With the air off, a gripper's magnetic piston must stay parked at the closed end of its cylinder. This part attracts it there, with about 40 N, without touching it. Heights are from the cylinder's floor.
- Seat in the cylinder: 31 mm diameter, 3 mm deep; the part arrives through a 32 mm bore.
- Air enters from a 4 mm hole in the floor, 13 mm off the axis, and must reach the piston whatever the part's angle.
- Parked piston: underside at 4, with a ring recess 22 mm across, its roof at 8.5, around a 13 mm hub. The recess's inner corner slopes at 30 degrees, from 13 mm at 7.3 to 17 mm at the roof.
- The magnet, 19 to 26.9 mm across, starts at 10.5.
- A screw head 8.5 mm wide passes through the middle.
- A damper, 14 mm wide and 2 high with a 14.8 x 1 mm bead at its foot, sits here with its top at 4.
- 2,000 a year.

Only steel close to the magnet will hold the piston, so the disc has a boss that rises into the piston's recess. At 21 mm across and 8 mm high it clears the recess by 0.5 mm at side and roof, and ends 2.5 mm from the magnet. Its inner rim is coned at 30 degrees to follow the slope above it.

The flange is 3.5 mm thick and 31.06 mm across, a 0.06 mm press in the seat, with a 0.5 mm lead-in. It also stays 0.5 mm below the piston.

An air groove in the back, 23 to 29 mm across and 1 mm deep, meets the floor's hole at any angle. Four 1.8 mm holes pass the air upward.

The damper's pocket is 14 mm wide with its floor at 2 mm, and an undercut of 14.8 mm keeps the bead. The 9.5 mm centre hole leaves 0.5 mm around the screw head.

All of it is round except the holes, so it is turned from free-cutting bar. The groove and holes are then milled, and the disc is nickel plated.

The part in CadQuery (millimetres):

```python
"""Latch disc."""

from math import radians, tan
import cadquery as cq

EDGE = 0.3  # edge break and small lead-in
LEAD_IN = 0.5
AIR_D = 1.8  # air holes of the latch disc
AIR_CIRCLE = 26  # air hole in the cylinder's floor, air groove and holes of the latch disc
RECESS_D = 22  # takes the latch disc's boss
RECESS_DEPTH = 4.5
DISH_WIDTH = 2  # cone of the recess and of the boss
DISH_ANGLE = 30
LATCH_D = 31  # passes through the bore
LATCH_PRESS = 0.06  # interference in the seat, before the disc is plated and the cylinder anodised
LATCH_THICKNESS = 3.5
LATCH_GAP = 0.5  # all round, to the parked piston
LATCH_HOLE = 9.5
AIR_GROOVE_WIDTH = 3
AIR_GROOVE_DEPTH = 1
AIR_HOLES = 4
REAR_DAMPER_D = 14
REAR_DAMPER_HEIGHT = 2
REAR_BEAD_D = 14.8
REAR_BEAD_HEIGHT = 1
DISH_RISE = DISH_WIDTH * tan(radians(DISH_ANGLE))
BOSS_D = RECESS_D - 2 * LATCH_GAP
LATCH_HEIGHT = LATCH_THICKNESS + RECESS_DEPTH
REAR_DAMPER_SEAT = LATCH_THICKNESS + LATCH_GAP - REAR_DAMPER_HEIGHT


def disc(outer, height, inner=0, z=0):
    """Disc or ring on the axis, standing on height z."""
    sketch = cq.Workplane("XY", origin=(0, 0, z)).circle(outer / 2)
    if inner:
        sketch = sketch.circle(inner / 2)
    return sketch.extrude(height)


flange = (
    disc(LATCH_D + LATCH_PRESS, LATCH_THICKNESS)
    .faces("<Z").edges().chamfer(LEAD_IN)
    .faces(">Z").edges().chamfer(EDGE)
)
boss = disc(BOSS_D, LATCH_HEIGHT).faces(">Z").edges().chamfer(EDGE)
dish = cq.Workplane(
    obj=cq.Solid.makeCone(
        REAR_DAMPER_D / 2,
        REAR_DAMPER_D / 2 + DISH_WIDTH,
        DISH_RISE,
        pnt=cq.Vector(0, 0, LATCH_HEIGHT - DISH_RISE),
    )
)
air_holes = (
    cq.Workplane("XY")
    .polarArray(AIR_CIRCLE / 2, 0, 360, AIR_HOLES)
    .circle(AIR_D / 2)
    .extrude(LATCH_HEIGHT)
)

latch = (
    flange.union(boss)
    .cut(disc(LATCH_HOLE, LATCH_HEIGHT))
    .cut(dish)
    .cut(disc(REAR_DAMPER_D, LATCH_HEIGHT, z=REAR_DAMPER_SEAT))
    .cut(disc(REAR_BEAD_D, REAR_BEAD_HEIGHT, z=REAR_DAMPER_SEAT))
    # The ring groove meets the air hole in the cylinder's floor however the disc is turned
    .cut(disc(AIR_CIRCLE + AIR_GROOVE_WIDTH, AIR_GROOVE_DEPTH, inner=AIR_CIRCLE - AIR_GROOVE_WIDTH))
    .cut(air_holes)
)

result = latch
```
